- Names one electrical unit on the outside of an indexer's cover.
- Fixed to a flat, painted steel wall 2.5 mm thick by two 2 mm blind rivets, 33 mm apart on a level line. Rivet heads are 3.5 mm across.
- Three sit one above another at 15 mm pitch.
- Sideways there is 36 mm free from the middle of the tag to the next part.
- Splashed with coolant and wiped by hand; carries no load.
- 1,200 a year, three per machine.

A 15 mm pitch sets the height: 14 mm leaves a 1 mm gap between neighbours. The length is 42 mm, which puts 4.5 mm between each rivet's centre and the end, and leaves 29.5 mm between the heads for the name.

Aluminium 5052 does not rust under coolant and needs no paint. At 0.8 mm it lies flat and is easily gripped by a small rivet. The blank is laser cut with 2.1 mm holes and 1 mm corner radii, then tumbled so that a wiping hand meets no burr.

The model, in OpenSCAD:

```openscad
// Tag.

$fn = 96;

TAG = [42, 14];
TAG_T = 0.8;
TAG_RIVETS = 16.5;
TAG_R = 1;  // corner radius
d = 2.1;    // rivet holes

eps = 0.01;

module rounded(size, r) {
    offset(r) square([size[0] - 2 * r, size[1] - 2 * r], center = true);
}

difference() {
    linear_extrude(TAG_T) rounded(TAG, TAG_R);
    for (x = [-TAG_RIVETS, TAG_RIVETS])
        translate([x, 0, -eps]) cylinder(d = d, h = TAG_T + 2 * eps);
}
```
